This column stands on a robot's deck and guides a vertical arm; all positions are from the lead screw's axis. It houses a lead screw motor 42.3 square and 34 long, on a plate 62 x 43 x 6 with a 28 mm spigot and two M5 screws 53 apart, and two 10 mm rods, 27 in front and behind, each in two ball bushes 19 x 29 (372 N); the lower bushes stand on the plate's edges, and a spacer tube 16 long on each carries the upper one. The deck has two 3 mm dowels 70 apart, standing 6 proud, and four M4 screws from below on 67 x 73; a shield track seats 41 ahead on M3 screws at ±25, 73.5 high, an index switch goes behind the motor on two M3 screws 29 apart, 35 high, the arm comes down to 134, the deck ends 43 behind, and a hand may press 100 N on the arm 192 ahead. Thirty a year.

The hand's 19.2 N m tips the arm, so bush spacing comes first. A box 119 high with its ceiling at 45 leaves bores 74 deep, and the bushes sit 45 apart: 100 × 192 / (2 × 45) = 213 N each, of 372.

One block of 6061-T6, 76 x 82, holds everything. Both 19 mm bores are reamed in one set-up, so the rods run parallel. Below, a room 64 x 74 takes motor and rods. Its 10 mm corner radii let a stout cutter reach the ceiling, and leave metal for the four M4 threads. A 28 mm bore in the ceiling centres the motor plate.

A round dowel hole places the box, and a slot in line with it only sets its direction, so no pair is fitted by hand. The slot leaves just 1 mm to each side of the 6 mm wall.

M3 threads at height 106 take set screws for the upper bushes. Two 6 mm holes in front let a driver reach the switch's screws.

CAD program (CadQuery, mm):

```python
"""Z box. Origin on the deck under the lead screw. The motor's plate hangs from the ceiling of the room inside."""

import cadquery as cq

UP = (0, 0, 1)
DOWN = (0, 0, -1)
FRONT = (0, -1, 0)
BACK = (0, 1, 0)
LEAD_IN = 0.5
PITCH = {2.5: 0.45, 3: 0.5, 4: 0.7, 5: 0.8, 6: 1}
COUNTERBORE = {2.5: 5, 3: 6, 4: 8}
PIN_D = 3
PIN_SLOT_L = PIN_D + 1
PIN_SLOT_W = PIN_D + 0.03
BUSH_D = 19
WIDE_SWITCH_PITCH = 29
WIDE_SWITCH_HOLES = (-WIDE_SWITCH_PITCH / 2, WIDE_SWITCH_PITCH / 2)
MID_X = 5
DOWEL_L = 12
CHANNEL_SCREWS = [(MID_X + x, 73.5) for x in (-25, 25)]
Z_BOX = (76, 82, 119)
Z_ROD_SPAN = 54
Z_CEILING = 45
Z_ROOM = (64, 74)
Z_ROOM_R = 10
Z_PLATE_SPIGOT = (28, 2)
Z_PLATE_SCREWS = [(-26.5, 0), (26.5, 0)]
Z_BOX_SCREWS, Z_BOX_DOWELS = [(x, y) for x in (-33.5, 33.5) for y in (-36.5, 36.5)], [(-35, 0), (35, 0)]
Z_DOWEL_SEAT = DOWEL_L / 2 + 1  # depth of the box's dowel hole and slot
Z_RODS = [(0, -Z_ROD_SPAN / 2), (0, Z_ROD_SPAN / 2)]
Z_SET_SCREW_H = 106
Z_SWITCH_H = 35
Z_SCREW_D = 6.35


def at(point, way=UP):
    """A place whose z axis points along way."""
    return cq.Location(cq.Plane(origin=point, normal=way))


def level(points, z):
    """A hole pattern, set at a height."""
    return [(x, y, z) for x, y in points]


def cut_holes(part, points, way, profile):
    """Turned holes into the face that looks along way. profile: (radius, height) from the rim to the floor."""
    tool = cq.Workplane("XZ").polyline([(0, 0)] + profile).close().revolve(360, (0, 0, 0), (0, 1, 0)).val()
    for point in points:
        part = part.cut(cq.Workplane(obj=tool.moved(at(point, way))))
    return part


def drill(part, points, way, d, depth):
    """Plain holes into the face that looks along way."""
    return cut_holes(part, points, way, [(d / 2, 0), (d / 2, -depth), (0, -depth)])


def pilot(d, depth):
    """The end of a drilled hole, with its 118 degree point."""
    return [(d / 2, -depth), (0, -depth - 0.3 * d)]


def tap(part, points, way, size, depth, through=False):
    """Metric coarse threads; a blind one is drilled two pitches deeper."""
    if through:
        return drill(part, points, way, size, depth)
    d = size - PITCH[size]
    profile = [(size / 2, 0), (size / 2, -depth), (d / 2, -depth)]
    return cut_holes(part, points, way, profile + pilot(d, depth + 2 * PITCH[size]))


def lead_in(d):
    return [(d / 2 + LEAD_IN, 0), (d / 2, -LEAD_IN)]


def ream(part, points, way, d, depth, through=True):
    """H7 holes with a lead-in; a blind one is drilled 1 deeper."""
    if through:
        return bore(part, points, way, d, depth)
    profile = lead_in(d) + [(d / 2, -depth), (d / 2 - 0.1, -depth)]
    return cut_holes(part, points, way, profile + pilot(d - 0.2, depth + 1))


def dowel_seats(part, pins, depth, through=True):
    """In the underside, for a pair of dowels: a reamed hole places the piece, and a slot in line with it only sets its direction. Both have a lead-in."""
    part = ream(part, level(pins[:1], 0), DOWN, PIN_D, depth, through)
    x, y = pins[1]
    part = part.cut(cq.Workplane("XY", origin=(x, y, 0)).slot2D(PIN_SLOT_L, PIN_SLOT_W).extrude(depth))
    reach = PIN_SLOT_L / 2 + 0.2
    rim = cq.selectors.BoxSelector((x - reach, y - reach, -0.1), (x + reach, y + reach, 0.1), boundingbox=True)
    return part.edges(rim).chamfer(LEAD_IN)


def bore(part, points, way, d, depth):
    """Bored seats with a flat floor and a lead-in."""
    return cut_holes(part, points, way, lead_in(d) + [(d / 2, -depth), (0, -depth)])


depth, top = Z_BOX[1] / 2, Z_BOX[2]
room = cq.Workplane("XY").rect(*Z_ROOM).extrude(Z_CEILING).edges("|Z").fillet(Z_ROOM_R)
part = cq.Workplane("XY").box(*Z_BOX, centered=(True, True, False)).cut(room)
part = bore(part, [(0, 0, Z_CEILING)], DOWN, Z_PLATE_SPIGOT[0], Z_PLATE_SPIGOT[1] + 0.5)
part = tap(part, level(Z_PLATE_SCREWS, Z_CEILING), DOWN, 5, 9)
part = tap(part, level(Z_BOX_SCREWS, 0), DOWN, 4, 10)
part = dowel_seats(part, Z_BOX_DOWELS, Z_DOWEL_SEAT, through=False)
for side in (-1, 1):
    part = tap(part, [(0, side * depth, Z_SET_SCREW_H)], (0, side, 0), 3, depth - (Z_ROD_SPAN + BUSH_D) / 2 + 1, through=True)
part = tap(part, [(x - MID_X, -depth, z) for x, z in CHANNEL_SCREWS], FRONT, 3, 10)
part = tap(part, [(x, depth, Z_SWITCH_H) for x in WIDE_SWITCH_HOLES], BACK, 3, depth - Z_ROOM[1] / 2, through=True)
part = drill(part, [(x, -depth, Z_SWITCH_H) for x in WIDE_SWITCH_HOLES], FRONT, COUNTERBORE[3], depth - Z_ROOM[1] / 2)  # a driver reaches the switch's screws
part = drill(part, [(0, 0, top)], UP, Z_SCREW_D + 1.65, top - Z_CEILING)
part = ream(part, level(Z_RODS, top), UP, BUSH_D, top - Z_CEILING)

result = part
```
